Right half of a pipette housing: 25 mm wide foot, grip leaning 22°, 43 mm wide head. 3,000 a year, wiped with ethanol.

Datum: sole on the parting plane, 1 mm behind the heel; x to toe, y up. Grip axes u, v start at (47.5, 49.3). The left half meets it. Inside, in mm:
- fitting bar, x 37–112, y 6–8, 20.7 wide, 60 N upward
- lever pin 2 × 20 at (97.25, 13.5); on it the ejector lever, 14.4 wide, up to v 42, which swings 10.5° and stops on the shells
- stripper in the sole, x 6–116.5, 13.2 wide
- cylinder block 32 × 17 × 25, foot at u −22, v −6.5; motor Ø20, v 53–73
- home sensor at u −22, v 80
- trigger, bore 3.2, u −0.9, v 95.5; its spring, u −5.5, v 79; its switch, u −10.5, v 89
- charging socket, neck 7.5 square, u −41.3, v 120.5
- bezel, sloping 12°, holes 2.7, 14 and 45 behind, 9.8 under head corner (135.5, 215.2)
- battery drawer, sliding at 20°

Outside, a hand rest wraps y 127.4–143.5.

One moulding can be skin and chassis together, so nearly every neighbour is located by ribs drawn in the same direction as the shell. PC-ABS is tough enough for a hand tool; its resistance to ethanol needs a test. The skin is 2 mm with 1° draft.

The fitting bar's edge enters a pocket of 1.2 mm ribs with 0.1 mm clearance above and below, which takes half of the 60 N along the bar's whole length. Thin cradles hold block and motor, and gusseted ribs stop the block at both ends. The lever pin gets a 2.1 mm blind socket with a countersunk mouth, the trigger a 3 mm peg.

A tongue 0.9 mm thick and 1 mm high lines up the halves. It ends at y 126.2, just below the hand rest, so neck and head have none, and it is left out over the lever. Three 2.2 mm screws close the housing: two heads sink into this half, and the third screw bites into a 1.75 mm pilot in the neck. Notches in the rim lean 3.5°, so the mould's steel faces shut without rubbing.

The model, in build123d:

```python
"""Right shell."""

import math
from functools import cache
from build123d import *

WALL, DRAFT = 2, 1
SHUT_OFF = 3.5  # the lean of edges along which a mould's halves shut on each other
HALF, HEEL, TOE, CROTCH, LEAN = 12.5, 1, 120.5, (47.5, 49.3), 22
GRIP_BACK, GRIP_FRONT = -41, 4.3
HEAD_HALF, HEAD_BACK, HEAD_CORNER, HEAD_SLOPE = 21.5, -41.3, (135.5, 215.2), 12
HEAD_THICK = 21
HEAD_WEDGE = 8
HEAD_END = -1.5
BAND_LOW, BAND_HIGH, BAND_END, BAND_SUNK = 127.4, 143.5, 2.7, 0.9
BARB_AT, BARB = -1.5, 0.7
RIB_TOP, RIB_PITCH, RIB_END = 121, 6.6, -7
NUB_AT, NUB, NUB_HIGH = (86, 151.5), 3, 2
SCREW_SEATS = [(6, 15, 1), (116, 13.7, 1), (86, 166, -1)]  # x, y and the side of the head
PILOT, SCREW_LAND = 1.75, 3
LEDGE = 7.5  # the ribs at the cylinder block's ends stop this far from the parting
CHANNELS = 16
PITCH = 4.5
FIRST = 41
ROW = [FIRST + PITCH * k for k in range(CHANNELS)]
MIDDLE = (ROW[0] + ROW[-1]) / 2
STRIPPER_HALF = 6.6
STRIPPER_ENDS = (6, 116.5)
BAR_LOW = 6
BAR_DECK = 8
BAR_ENDS = (37, 112)
EJECT_PIVOT = (MIDDLE + 5 * PITCH, 13.5)
EJECT_SWING = 10.5
EJECT_PIN, EJECT_PIN_LONG, PEG = 2, 20, 3
LEVER_HALF = 7.2
LEVER_TOP = 42
LEVER_BACK = 2.8
LEVER_SHOE = 22.3
TRIGGER_HALF = 5
TRIGGER_LOW = 73.5
TRIGGER_HIGH = 98.5
TRIGGER_PIVOT, TRIGGER_SWING, TRIGGER_BACK, TRIGGER_NOSE, TRIGGER_SEAT = (-0.9, 95.5), 8, 0.8, (-3.5, 87.5), (-5.5, 79)
PLUNGER_TOP = 7
PUMP_AT, PUMP_LONG, BLOCK_WIDE, BLOCK_HIGH = (-22, -6.5), 32, 17, 25
STROKE, BLOW_OUT = 18, 2  # 0.785 µL a mm: 12.5 µL and 1.6 µL in reserve, and 1.6 µL to blow out
SEAL_PLATE = 1.5
CARRIER_HIGH = 8
DRIVE_PLATE = 2.5
MOTOR = 20
MOTOR_NOSE = 2.5
SCREW_LONG = 48.5
CARRIER_AT = BLOCK_HIGH + SEAL_PLATE + BLOW_OUT
DRIVE_AT = CARRIER_AT + CARRIER_HIGH
MOTOR_AT = DRIVE_AT + DRIVE_PLATE + STROKE + MOTOR_NOSE
HOME_AT = DRIVE_AT + DRIVE_PLATE + SCREW_LONG - BLOW_OUT + 1  # the screw's tail clears the beam 1 mm above the stop
LANE_BACK, LANE, LANE_ENDS = -18.6, 2.6, (83.5, 98, 108)  # the leads lie between two ribs, in the grip's axes
BEZEL_HIGH = 7
BEZEL_TOP = 1.8
KEY_FLANGE = 0.9
KEY_PLAY = 0.3
SWITCH_HIGH = 2.5
BOARD = 1.2
BOARD_HALF = 17.5
MAT = 0.5
KEYS_LOW = -BEZEL_TOP - KEY_PLAY - KEY_FLANGE
BOARD_TOP = KEYS_LOW - MAT - SWITCH_HIGH
LUGS = (-14, -45)
LUG_HOLE = -BEZEL_HIGH - 2.8
POWER_AT, JACK_AT = (-39, 15.2), 120.5
JACK_NECK, JACK_SEAT = 7.5, 3  # its square neck slides into a slot in each shell
LIP_ARC = 27.3
LIP_AT = 5.8
TRAY_HIGH = 7.5
TRAY_HALF = 16.3
CELL = 10.3
CELL_Y = 9.5
CELL_Z = 7.75
CLIP_TOP = 11.5
CATCH_AT = -29
CATCH = 0.9
TAIL_END = -68
RAIL_LOW = TRAY_HIGH + 0.25
RAIL_HIGH = TRAY_HIGH + 1.35
RAIL_STOP = -2
UP = Rot(-90, 0, 0)  # stands a piece's z axis up the instrument
GRIP = Pos(*CROTCH) * Rot(0, 0, -LEAN)
TOP = Pos(*HEAD_CORNER) * Rot(0, 0, HEAD_SLOPE)
UNDER = TOP * Pos(0, -HEAD_THICK) * Rot(0, 0, HEAD_WEDGE)
PUMP = GRIP * Pos(*PUMP_AT) * UP
DRAWER = UNDER * UP
TRIGGER_SWITCH = GRIP * Pos(TRIGGER_NOSE[0] - PLUNGER_TOP, TRIGGER_NOSE[1] + 1.5) * Rot(0, 0, -90)
HOME_SENSOR = GRIP * Pos(PUMP_AT[0], PUMP_AT[1] + HOME_AT)
JACK = GRIP * Pos(HEAD_BACK, JACK_AT) * Rot(0, -90, 0)
BASE = (Align.CENTER, Align.CENTER, Align.MIN)
LOW = (Align.MIN, Align.MIN)


def spot(frame, *point):
    return (frame * Pos(*point)).position


def flat(frame, x, y):
    return tuple(spot(frame, x, y))[:2]


def slope(degrees):
    return math.tan(math.radians(degrees))


def grip_x(across, y):
    """Where a line along the grip crosses the height y."""
    return CROTCH[0] + across / math.cos(math.radians(LEAN)) + (y - CROTCH[1]) * slope(LEAN)


def span(x0, x1, y0, y1, mode=Mode.ADD):
    with Locations((x0, y0)):
        Rectangle(x1 - x0, y1 - y0, align=LOW, mode=mode)


def nearest(edges, *points):
    return [min(edges, key=lambda e: (e.center() - Vector(p)).length) for p in points]


def finger_pad(inset):
    """The swelling between lever and trigger."""
    with BuildPart() as pad:
        with BuildSketch(Plane(GRIP)) as side:
            Polygon((-9, LEVER_TOP + inset), (7.2 - inset, LEVER_TOP + inset), (7.2 - inset, 63), (-inset, 84), (-9, 84), align=None)
            fillet(side.vertices().sort_by_distance((7, 63, 0))[0], 30)
        extrude(amount=7.8 - inset, taper=DRAFT)
        fillet(nearest(pad.edges(), spot(GRIP, 7, 50, 7.8)), 4 - inset)
    return pad.part


@cache
def housing(inset=0.0):
    """Half of the housing as a solid, or what lies inset under its skin."""
    half, kink = HALF - inset, CROTCH[1] - (grip_x(GRIP_BACK, CROTCH[1]) - HEEL) / slope(LEAN)
    with BuildPart() as body:
        with BuildSketch():
            Polygon((HEEL, 0), (TOE, 0), (TOE, CROTCH[1] - (TOE - CROTCH[0]) * slope(LEAN)), flat(GRIP, GRIP_FRONT, 0),
                    flat(GRIP, GRIP_FRONT, 158.5), flat(GRIP, GRIP_BACK, 128.5), (HEEL, kink), align=None)
            if inset:
                offset(amount=-inset, kind=Kind.INTERSECTION)
        extrude(amount=half, taper=DRAFT)
        rim = lambda *points: nearest(body.edges(), *[(*p, half) for p in points])
        fillet(rim((HEEL, kink / 2), flat(GRIP, GRIP_BACK, 53)), half - 0.5)
        chamfer(rim(flat(GRIP, GRIP_FRONT, 80)), 3.2 - 0.6 * inset)
        fillet(nearest(body.edges(), spot(GRIP, GRIP_FRONT - 3.4, 80, half), spot(GRIP, GRIP_FRONT - inset, 80, HALF - 3.4)), 2.5 - inset / 2)
        if not inset:
            fillet(rim((TOE / 2, 0), (TOE, 9), flat(GRIP, 40, 0)) + nearest(body.edges(), (TOE, 0, 6), (TOE, 19, 6)), 1.9)
        with BuildSketch(Plane(UNDER)):
            span(-130, 10, inset, 45)
        extrude(amount=25, taper=DRAFT)
        under = Plane(UNDER * Pos(0, inset) * UP)
        fillet([e for e in body.edges() if all(abs(under.to_local_coords(e @ t).Z) < 0.3 and 0.01 < e.center().Z < HALF + 0.01 for t in (0, 1))
                and -100 < under.to_local_coords(e.center()).X < 0], 3 + inset / 2)
        with BuildSketch(Plane(GRIP * Pos(0, BAND_LOW - 50) * UP)):  # the head's round back runs on from the grip's
            span(-120, 80, -30, 0)
            with Locations((HEAD_BACK + inset, 0)):
                RectangleRounded(200, 2 * (HEAD_HALF - inset), HEAD_HALF - inset - 0.3, align=(Align.MIN, Align.CENTER), mode=Mode.SUBTRACT)
        extrude(amount=160, mode=Mode.SUBTRACT)
        if not inset:
            fillet(nearest(body.edges(), spot(UNDER, -30, 0, HEAD_HALF)), 1.2)
        add(finger_pad(inset))
    return body.part


def crowned(back, front, half):
    """A section with a rounded front."""
    with BuildSketch() as section:
        with BuildLine():
            Polyline((front - 2.3, half), (back, half), (back, -half), (front - 2.3, -half))
            ThreePointArc((front - 2.3, -half), (front, 0), (front - 2.3, half))
        make_face()
        fillet(section.vertices().group_by(Axis.X)[-1], 1.2)
    return section.sketch


def notch(frame, x0, x1, y0, y1, high):
    """A notch in a shell's rim, of this size at its floor; it widens toward the parting."""
    with BuildPart() as cut:
        with BuildSketch(Plane(frame * Pos(0, 0, high))):
            span(x0, x1, y0, y1)
        extrude(amount=-high - 2, taper=-SHUT_OFF)
    return cut.part


@cache
def openings():
    """What is left open in the rim of a shell, but for the head's top and front."""
    gap = 0.3
    with BuildPart() as cut:
        with BuildSketch(Plane(UP * Pos(0, 0, -2))):  # sole
            add(stripper_plan(-gap))
            span(MIDDLE, TOE, -STRIPPER_HALF - gap, STRIPPER_HALF + gap)
        extrude(amount=WALL + 3)
        add(notch(Pos(), 0, STRIPPER_ENDS[1] + gap, -3, WALL + 2, STRIPPER_HALF + gap), mode=Mode.INTERSECT)
        add(notch(GRIP, 0, 9, -3, LEVER_TOP + gap, LEVER_HALF + gap))
        with BuildSketch(Plane(GRIP * Pos(0, -3) * UP)):
            add(crowned(5, LEVER_SHOE + gap, LEVER_HALF + gap))
        extrude(amount=5)
        add(notch(GRIP, 1, 9, TRIGGER_LOW - 1.4, TRIGGER_HIGH + gap, TRIGGER_HALF + gap))
        add(notch(GRIP * Pos(HEAD_BACK, JACK_AT), -1, JACK_SEAT + 1, -JACK_NECK / 2 - 0.1, JACK_NECK / 2 + 0.1, JACK_NECK / 2 + 0.1))
        with BuildSketch(Plane(DRAWER * Pos(LIP_AT, 0, -4))):  # for the drawer's lip
            Circle(LIP_ARC)
            Rectangle(60, 2 * (HEAD_HALF - WALL), mode=Mode.INTERSECT)
        extrude(amount=WALL + 5)
        with BuildPart():  # leads the drawer's tail up on to the floor
            with Locations(DRAWER * Pos(LIP_AT, 0, 1.3)):
                Cone(LIP_ARC - 0.1, LIP_ARC + 2.5, 1.3, align=BASE)
                Box(80, 2 * TRAY_HALF, 4, mode=Mode.INTERSECT)
    return cut.part


def head_opening():
    """Where the bezel and the drawer's front close the head."""
    with BuildPart() as cut:
        with BuildSketch(Plane(TOP * Pos(0, 0, -2))):
            span(-110, 40, -BEZEL_HIGH, 60)
            span(HEAD_END, 40, -40, 0)
            offset(amount=(HEAD_HALF + 1) * slope(0.6), kind=Kind.INTERSECTION)
        extrude(amount=HEAD_HALF + 4, taper=0.6)
    return cut.part


def counterbores(side):
    return [Pos(x, y, SCREW_LAND) * Solid.make_cone(2.35, 2.7, 35) for x, y, head in SCREW_SEATS if head == side]


def shell_ribs():
    """Pockets, cradles and pegs inside both shells."""
    pump, lever, trigger = GRIP * Pos(*PUMP_AT), Pos(*EJECT_PIVOT), GRIP * Pos(*TRIGGER_PIVOT)
    with BuildPart() as ribs:
        for along, long, wide in ((4, PUMP_LONG, BLOCK_WIDE), (BLOCK_HIGH - 4, PUMP_LONG, BLOCK_WIDE), (MOTOR_AT + 12, MOTOR + 0.3, MOTOR + 0.3)):
            with BuildSketch(Plane(pump * Pos(0, 0, 1.2))):  # cradles of block and motor
                span(-20, long / 2 + 1.5, along - 0.5, along + 0.5)
            extrude(amount=HALF, taper=-0.6)
            with BuildSketch(Plane(PUMP * Pos(0, 0, along))):
                SlotOverall(long + 0.3, wide + 0.25)
            extrude(amount=2, both=True, mode=Mode.SUBTRACT)
        with BuildSketch(Plane.XY.offset(LEDGE + 0.3)):  # pocket of the fitting bar
            span(BAR_ENDS[0] - 1.4, BAR_ENDS[1] + 1.4, BAR_LOW - 1.3, BAR_DECK + 1.3)
            span(BAR_ENDS[0] - 0.2, BAR_ENDS[1] + 0.2, BAR_LOW - 0.1, BAR_DECK + 0.1, Mode.SUBTRACT)
        extrude(amount=HALF - LEDGE)
        with BuildSketch(Plane.XY.offset(LEDGE)):
            for along, way in ((0, -1), (BLOCK_HIGH, 1)):  # gusseted ribs at the ends of the block
                with Locations(pump * Pos(0, along + way * 0.7)):
                    Rectangle(16, 1.2)
                with Locations(*[pump * Pos(x, along + way * 2.35) for x in (-6, 0, 6)]):
                    Rectangle(1.2, 4.5)
        extrude(amount=HALF - LEDGE)
        with BuildSketch(Plane(lever * Rot(0, 0, EJECT_SWING) * lever.inverse() * GRIP * Pos(LEVER_BACK + 0.04, 17, LEVER_HALF - 1.7))):
            with GridLocations(0, 5, 1, 3):  # the lever's stop, right behind the fingers
                span(-4.5, 0, -0.6, 0.6)
        extrude(amount=HALF - LEVER_HALF, taper=-0.6)
        with BuildSketch(Plane(GRIP * Pos(0, 0, 0.1))):  # keeps the leads off the lead screw
            span(LANE_BACK - 1, LANE_BACK, LANE_ENDS[0], LANE_ENDS[2])
        extrude(amount=HALF, taper=-0.6)
        with BuildSketch(Plane(trigger * Rot(0, 0, -TRIGGER_SWING) * Pos(TRIGGER_BACK - TRIGGER_PIVOT[0], -19.8))):  # the trigger's stop
            span(-5.5, 0, -0.6, 0.6)
        extrude(amount=HALF, taper=-0.6)
        posts = [(lever, 4.8, LEVER_HALF + 0.2), (trigger, PEG, TRIGGER_HALF - 1.8), (trigger, 4.2, TRIGGER_HALF + 0.2),
                 *[(TRIGGER_SWITCH * Pos(x, 0), PEG, 3) for x in (-3.25, 3.25)]]
        for place, d, end in posts:
            with Locations(place * Pos(0, 0, end)):
                Cone(d / 2, d / 2 + (HALF - end) * slope(0.6), HALF - end, align=BASE)
        with Locations(lever * Pos(0, 0, LEVER_HALF + 0.2) * Rot(180, 0, 0)):  # socket of the lever's pin
            CounterSinkHole(EJECT_PIN / 2 + 0.05, EJECT_PIN / 2 + 0.4, EJECT_PIN_LONG / 2 - LEVER_HALF, 90)
        with BuildSketch(Plane(GRIP * Pos(*TRIGGER_SEAT))):  # seat of the trigger spring
            span(-1.2, 0, -3.2, 3.3)
        extrude(amount=HALF, taper=-0.6)
        for y, z in ((0, 2.15), (2.65, 0)):  # and two fins round its end
            with BuildSketch(Plane(GRIP * Pos(*TRIGGER_SEAT) * Pos(0.2, y, z))):
                Rectangle(2, 1)
            extrude(amount=HALF, taper=-0.6)
        with BuildSketch(Plane(UNDER * Pos(0, 0, TRAY_HALF - 1.3))):  # the drawer's rail, with its stop and a lead-in
            Polygon((TAIL_END, RAIL_LOW), (RAIL_STOP - 1.5, RAIL_LOW), (RAIL_STOP + 1.2, RAIL_HIGH - 0.3), (RAIL_STOP + 1.2, CLIP_TOP), (RAIL_STOP, CLIP_TOP),
                    (RAIL_STOP, RAIL_HIGH), (TAIL_END, RAIL_HIGH), align=None)
        extrude(amount=8, taper=-0.6)
        with BuildSketch(Plane(TOP * Pos(0, BOARD_TOP - BOARD - 0.1, BOARD_HALF - 1.5))):  # ledge under the display
            span(-9.5, -5, -1, 0)
        extrude(amount=5, taper=-0.6)
        with BuildSketch(Plane(UNDER * Pos(0, CELL_Z + CELL / 2, CELL_Y - 1.5))):  # keeps a cell in its cradle
            span(-30, -18, 0.45, 1.45)
        extrude(amount=HALF, taper=-0.6)
        with Locations(*[TOP * Pos(x, LUG_HOLE, BOARD_HALF + 0.5) for x in LUGS]):  # pegs for the bezel
            Cylinder(1.2, 3, align=BASE)
        add(housing(BAND_SUNK), mode=Mode.INTERSECT)
        with BuildSketch(Plane.XY.offset(HALF - WALL - BARB)):  # pad behind the barb's notch
            along_band(BARB_AT - 1.4, 1.8, 1.2)
        extrude(amount=BARB + 0.05)
    return ribs.part


def screw_bosses(side):
    with BuildPart() as bosses:
        for x, y, head in SCREW_SEATS:
            with BuildSketch():
                with Locations((x, y)):
                    Circle(3.6 if head == side else 2.3)
                if y < BAND_LOW:  # tied to the end wall
                    span(*sorted((x, 0 if x < MIDDLE else TOE)), y - 1.2, y + 1.2)
            extrude(amount=HALF, taper=-0.6)
        add(housing(BAND_SUNK), mode=Mode.INTERSECT)
    return bosses.part


def along_band(start, end, more):
    """A patch of the grip's side under the hand rest."""
    low, high = BAND_LOW - more, BAND_HIGH + more
    Polygon(*[(grip_x(across, y), y) for across, y in ((start, low), (end, low), (end, high), (start, high))], align=None)


def barb_notch():
    with BuildPart() as notch:
        with BuildSketch(Plane.XY.offset(HALF - BAND_SUNK - BARB - 0.05)):
            along_band(BARB_AT - 0.25, BAND_END, 0.1)
        extrude(amount=BARB + 0.2)
    return notch.part


def grip_rib(y):
    """A rib along the side, which fades round the back."""
    back, end, r = grip_x(GRIP_BACK + HALF, y) - 0.15, grip_x(RIB_END, y), HALF - 2
    with BuildPart() as rib:
        with BuildLine(Plane.XZ.offset(-y)):
            Line((end, r), (back, r))
            CenterArc((back, 0), r, 90, 84)
        with BuildSketch(Plane.YZ.offset(end)):
            with Locations((y, r)):
                Circle(2.6)
        sweep()
        with Locations(Location((end, y, r), (0, 90, 0))):
            Sphere(2.6, 0, 90, align=BASE)
    return rib.part


def neck_nub():
    with BuildPart() as nub:
        with Locations((*NUB_AT, HALF - 1)):
            Cone(NUB / 2 + 0.2, NUB / 2 - 0.4, NUB_HIGH + 1, align=BASE)
        fillet(nub.edges().sort_by(Axis.Z)[-1], 0.8)
    return nub.part


@cache
def half_shell(side):
    """The right shell (side 1) or the mirror image of the left (side -1), skin up."""
    rim = Face(housing(WALL).faces().sort_by(Axis.Z)[0].outer_wire())
    with BuildPart() as band:
        with BuildSketch():
            along_band(-50, BAND_END + 0.2, 0.1)
        extrude(amount=HALF + 1, taper=-0.6)
        add(housing(BAND_SUNK), mode=Mode.SUBTRACT)
    with BuildPart() as shell:
        add(housing())
        add([neck_nub(), *[grip_rib(RIB_TOP - RIB_PITCH * k) for k in range(4)]])
        add([band.part, housing(WALL)], mode=Mode.SUBTRACT)
        add([shell_ribs(), screw_bosses(side)])
        with BuildSketch(Plane(JACK)):  # seat of the charging socket
            Circle(6)
            span(0, 7, -7, 7, Mode.INTERSECT)
        extrude(amount=-1.8)
        with BuildSketch(Plane(JACK).offset(-1.7)):
            span(0, 7.5, -6.2, 6.2)
        extrude(amount=1.7 - JACK_SEAT)
        with Locations(*[HOME_SENSOR * (Pos(4.4 * k, 0, 2.7) if side > 0 else Pos(9 * k, 0, LEDGE)) for k in (-1, 1)]):  # posts that hold the home sensor
            Cone(1.5, 1.6, 8.5 if side > 0 else 3.2, align=BASE)
        if side < 0:
            with Locations(*[HOME_SENSOR * Pos(x, 0, LEDGE) for x in (-9, 9)]):
                Cylinder(0.9, 4)
            with Locations(*[TRIGGER_SWITCH * Pos(x, 0, 0.5) for x in (-3.25, 3.25)]):
                Cylinder(0.92, 5.5)
            with BuildSketch(Plane(GRIP * Pos(LANE_BACK + LANE, 0, 3))):  # holds the leads down
                span(0, 1, *LANE_ENDS[1:])
            extrude(amount=8, taper=-0.6)
        with BuildSketch():  # a tongue on the right shell, its rebate in the left
            add(offset(rim, 0.9 if side > 0 else 1, mode=Mode.PRIVATE))
            add(rim, mode=Mode.SUBTRACT)
            span(0, HEAD_CORNER[0] + 10, BAND_LOW - 1 - side / 5, HEAD_CORNER[1] + 30, Mode.SUBTRACT)
            with Locations(GRIP):  # the thin wall over the lever has neither
                span(0, 9, LEVER_TOP, LEVER_TOP + WALL + 1 + side / 5, Mode.SUBTRACT)
        extrude(amount=1.1 - side / 10, dir=(0, 0, -side), mode=Mode.ADD if side > 0 else Mode.SUBTRACT)
        add([openings(), head_opening(), barb_notch(), *counterbores(side)], mode=Mode.SUBTRACT)
        for x, y, head in SCREW_SEATS:
            with Locations((x, y)):
                Cylinder(*((1.25, SCREW_LAND + 1) if head == side else (PILOT / 2, 7.5)), align=BASE, mode=Mode.SUBTRACT)
        with BuildSketch(Plane(UNDER * Pos(CATCH_AT - 0.4, TRAY_HIGH - 2.48, HEAD_HALF - WALL))):  # dimple for the drawer's catch
            Rectangle(3, 5.25)
        extrude(amount=CATCH - 0.05, taper=3, mode=Mode.SUBTRACT)
        if side < 0:
            with BuildSketch(Plane(TOP * Pos(POWER_AT[0], 0, HEAD_HALF + 1))):  # notch for the power switch
                span(-2.5, 2.5, BOARD_TOP - BOARD - 3.5, 0)
            extrude(amount=-WALL - 1.5, mode=Mode.SUBTRACT)
    return shell.part


def stripper_plan(inset=0.0):
    with BuildSketch() as plan:
        span(STRIPPER_ENDS[0] + STRIPPER_HALF, STRIPPER_ENDS[1] - inset, inset - STRIPPER_HALF, STRIPPER_HALF - inset)
        with Locations((STRIPPER_ENDS[0] + STRIPPER_HALF, 0)):
            Circle(STRIPPER_HALF - inset)
    return plan.sketch


result = half_shell(1)
```
